This part anchors the end of an open toothed belt to the top of a steel tube. The same part serves both belt ends, so we need 120 a year.

Heights are from the tube's top. The belt is HTD 8M, 30 mm wide, teeth down, with its pitch line at 30 mm and its tooth land 0.7 mm below that. A flat cap, 66 x 52 mm, presses on its back; its six M5 screws sit in three rows 24 mm apart, 42 mm across. The tube offers two M6 threads, 28 mm apart across the belt, beyond the belt's end.

At one end of the tube an M6 x 40 screw draws the part back to tighten the belt, by 4 mm either way from the middle. Its axis is at 6 mm. It passes a 14 mm block that stands 8 mm behind the part. At the other end the part must not creep. The belt pulls with up to 1.5 kN. A carriage passes overhead at 48 mm.

The belt has to be held by its teeth, since friction alone would let it creep. I mill a 6061-T6 block 29.3 mm high, so its top meets the belt's land, and cut eight grooves at 8 mm pitch under the cap. Six M5 threads, 14 mm deep, take the cap's screws.

A tail behind the teeth carries two slots for the M6 screws, each with 8 mm of travel. At the tightening end the screws start in mid slot. At the other end they stand at the slots' ends, so the belt pulls the part against them and it cannot slip further.

The tail's end has an M6 thread 25 mm deep. The drawing screw enters 40 - 14 - 8 = 18 mm, and 22 mm after full take-up, so it never bottoms.

The belt pulls high and tips the block about its front edge, 77 mm from the screws: 1,500 x 30 / 77 = 580 N, shared by two M6.

The part in build123d (millimetres):

```python
"""Traverse clamp."""

import math
from collections import namedtuple
from build123d import *

X, Y, Z = Vector(1, 0, 0), Vector(0, 1, 0), Vector(0, 0, 1)


def around(middle, size):
    return (middle - size / 2, middle + size / 2)


def grid(xs, ys, zs):
    return [Vector(x, y, z) for x in xs for y in ys for z in zs]


G_EIGHTH = 9.73  # ISO 228
PITCH = {3: 0.5, 4: 0.7, 5: 0.8, 6: 1, 8: 1.25, 10: 1.5, 12: 1.75, 16: 2, G_EIGHTH: 0.907}
CLEAR = {3: 3.4, 4: 4.5, 5: 5.5, 6: 6.6, 8: 9, 10: 11, 12: 13.5, 16: 18}
Belt = namedtuple("Belt", "pitch width back land depth root tip groove groove_l groove_deep teeth")
HTD_8 = Belt(8, 30, 1.55, 0.7, 3.1, 5.2, 2.6, 6, 33.2, 3.4, 28)  # ISO 13050 8M, and the teeth of its pulley
FLANGE_Z = (337.5, 352)
BEAM_Z = (FLANGE_Z[1], 452)
TRAVERSE_BELT_Z = 482
CLAMP_W = 52
CLAMP_L = 66
CLAMP_TEETH = 8
CLAMP_SCREWS = ((-24, 0, 24), around(0, 42))
CLAMP_TAIL, CLAMP_SLOTS, SLOT_TRAVEL = 55, (44, around(0, 28)), 8
JACK = (14, 36, 12)
JACK_THREAD = 25  # the jack screw draws the clamp to the end of the slots
PLANES = {"X": (Plane.YZ, X), "Y": (Plane.XZ, Y), "Z": (Plane.XY, Z)}
BASE = (Align.CENTER, Align.CENTER, Align.MIN)


def spot(point, way=Z, across=None):
    """A place whose z points that way, and its x across."""
    return Location(Plane(point, x_dir=across, z_dir=way))


def outline(corners):
    """A sketch through corners (u, v) or (u, v, radius)."""
    turns = []
    for before, corner, after in zip(corners[-1:] + corners[:-1], corners, corners[1:] + corners[:1]):
        at, radius = Vector(corner[:2]), corner[2] if len(corner) > 2 else 0
        back, on = (Vector(before[:2]) - at).normalized(), (Vector(after[:2]) - at).normalized()
        half = math.radians(back.get_angle(on)) / 2
        reach = radius / math.tan(half)
        turns.append([at + back * reach, at + (back + on).normalized() * (radius / math.sin(half) - radius), at + on * reach] if radius else [at])
    with BuildSketch() as sketch:
        with BuildLine():
            for turn, following in zip(turns, turns[1:] + turns[:1]):
                if len(turn) == 3:
                    ThreePointArc(*turn)
                if (following[0] - turn[-1]).length > 1e-6:
                    Line(turn[-1], following[0])
        make_face()
    return sketch.face()


def panel(u, v, radius=0):
    return outline([(u[0], v[0], radius), (u[1], v[0], radius), (u[1], v[1], radius), (u[0], v[1], radius)])


def slot(u, v):
    return panel(u, v, min(abs(u[1] - u[0]), abs(v[1] - v[0])) / 2)


def prism(axis, sketch, span, mode=Mode.ADD):
    """Extrudes a sketch along an axis. Its u and v are y, z along X; x, z along Y; x, y along Z."""
    plane, way = PLANES[axis]
    add(extrude(Pos(way * min(span)) * (plane * sketch), amount=abs(span[1] - span[0]), dir=way, mode=Mode.PRIVATE), mode=mode)


def pegs(points, way, d, length, mode=Mode.ADD):
    with Locations(*[spot(p, way) for p in points]):
        Cylinder(d / 2, length, align=BASE, mode=mode)


def holes(points, way, d, depth):
    pegs(points, way, d, depth, Mode.SUBTRACT)


def tapped(points, way, m, depth):
    """Blind threads; the tap drill goes three pitches deeper."""
    holes(points, way, m, depth)
    holes(points, way, m - PITCH[m], depth + 3 * PITCH[m])


CLAMP_H = TRAVERSE_BELT_Z - HTD_8.land - BEAM_Z[1]
CUT = Mode.SUBTRACT


def tooth_grooves(belt, count, top):
    for k in range(count):
        prism("Z", slot(around((k - (count - 1) / 2) * belt.pitch, belt.groove), around(0, belt.groove_l)), (top - belt.groove_deep, top), CUT)


with BuildPart() as clamp:
    prism("Z", panel((-CLAMP_L / 2, CLAMP_TAIL), around(0, CLAMP_W), 2), (0, CLAMP_H))
    tooth_grooves(HTD_8, CLAMP_TEETH, CLAMP_H)
    tapped(grid(*CLAMP_SCREWS, (CLAMP_H,)), -Z, 5, 14)
    for y in CLAMP_SLOTS[1]:
        prism("Z", slot(around(CLAMP_SLOTS[0], CLEAR[6] + SLOT_TRAVEL), around(y, CLEAR[6])), (0, CLAMP_H), CUT)
    tapped([(CLAMP_TAIL, 0, JACK[2] / 2)], -X, 6, JACK_THREAD)

result = clamp.part
```
